The shoulder straps of two side-by-side seats need an anchor behind the occupants, at shoulder height in a moving cabin. Measure from the cabin's middle.

Two posts of 60 × 30 tube stand left and right, with inner faces 790 mm apart; stay within their 60 mm depth. Each strap bolts to a threaded steel bush, 20 mm in diameter, and the four bushes sit 120 and 300 mm to either side of the middle. They have to be welded in so that a strap can't pull one through.

The cabin pitches 15° and brakes at 0.3 g. A 100 kg person then hangs in the belts with about 550 N; assume the shoulder straps take it all, in any direction. Painted steel frame, six machines a year.

Four pulls of 275 N over a 790 mm span give a largest bending moment of 102 N m, at the inner bushes. A 30 × 30 × 3 tube in S235 carries it. Even with the 20 mm holes counted as empty and the pull along the bushes, the stress is about 106 MPa. The welded bushes lower it.

A tube has two walls, and each bush hole goes through both. The bush is then welded front and back, so a strap has to break two seams before it comes free.

The tube is sawn square to 790 mm, butts between the posts, and takes half their depth. The holes are drilled in a jig at 120 and 300 mm each side. A 6.5 mm hole in the middle, also through both walls, vents the tube while its ends are welded shut.

The model, in build123d:

```python
"""Harness bearer. x runs along the tube from its left end, so the cabin's middle is at x = 395; z runs along the bushes."""

from collections import namedtuple
from math import atan, degrees, radians, tan
from build123d import *

X, Y, Z = Vector(1, 0, 0), Vector(0, 1, 0), Vector(0, 0, 1)
Section = namedtuple("Section", "w h wall r")  # w lies in the plane of the mitres
Member = namedtuple("Member", "section length start end place")


def frame(at, x, z):
    return Plane(origin=tuple(Vector(at)), x_dir=tuple(Vector(x)), z_dir=tuple(Vector(z))).location


def way(place, direction=Z):
    """A direction of a piece, as placed."""
    return (place * Pos(direction)).position - place.position


def member(section, a, b, normal, start=None, end=None):
    """A sawn tube from a to b. Its mitres lie about normal; start and end are the normals of its end faces."""
    run = Vector(b) - Vector(a)
    place = frame(a, run, normal)
    mitres = [round(degrees(atan(-Vector(n).dot(way(place, Y)) / Vector(n).dot(way(place, X)))), 3) if n else 0 for n in (start, end)]
    return Member(section, round(run.length, 3), *mitres, place)


T60X30 = Section(60, 30, 3, 6)
T30 = Section(30, 30, 3, 5)
RING_Y = 410
RING_INNER_Y = RING_Y - T60X30.h / 2
CONSOLE_W = 50
SEAT_Y = (RING_INNER_Y + CONSOLE_W / 2) / 2
HARNESS_Y = 90
BUSH_D = 20
WALL_BEARER = member(T30, (0, -RING_INNER_Y, 0), (0, RING_INNER_Y, 0), Z)


def sawn(tube):
    """A length of square or rectangular tube along x, with its mitres."""
    (w, h, wall, r), spare = tube.section, 2 * tube.section.w
    with BuildPart() as part:
        with BuildSketch(Plane.YZ.offset(-spare)):
            RectangleRounded(w, h, r) if r else Rectangle(w, h)
            RectangleRounded(w - 2 * wall, h - 2 * wall, r - wall, mode=Mode.SUBTRACT) if r else Rectangle(w - 2 * wall, h - 2 * wall, mode=Mode.SUBTRACT)
        extrude(amount=tube.length + 2 * spare)
        split(bisect_by=Plane((0, 0, 0), z_dir=(1, -tan(radians(tube.start)), 0)), keep=Keep.TOP)
        split(bisect_by=Plane((tube.length, 0, 0), z_dir=(1, -tan(radians(tube.end)), 0)), keep=Keep.BOTTOM)
    return part.part


HARNESS_SCREW_YS = [s * SEAT_Y + k * HARNESS_Y for s in (-1, 1) for k in (-1, 1)]
tube = WALL_BEARER
holes = [(RING_INNER_Y, 0, 6.5), *[(RING_INNER_Y + y, 0, BUSH_D) for y in HARNESS_SCREW_YS]]
wall = 0

with BuildPart() as part:
    add(sawn(tube))
    for x, y, d in holes:
        with Locations((x, y, wall * tube.section.h / 2)):
            Cylinder(d / 2, 2 * tube.section.wall + 4 if wall else 2 * tube.section.h, mode=Mode.SUBTRACT)

result = part.part
```
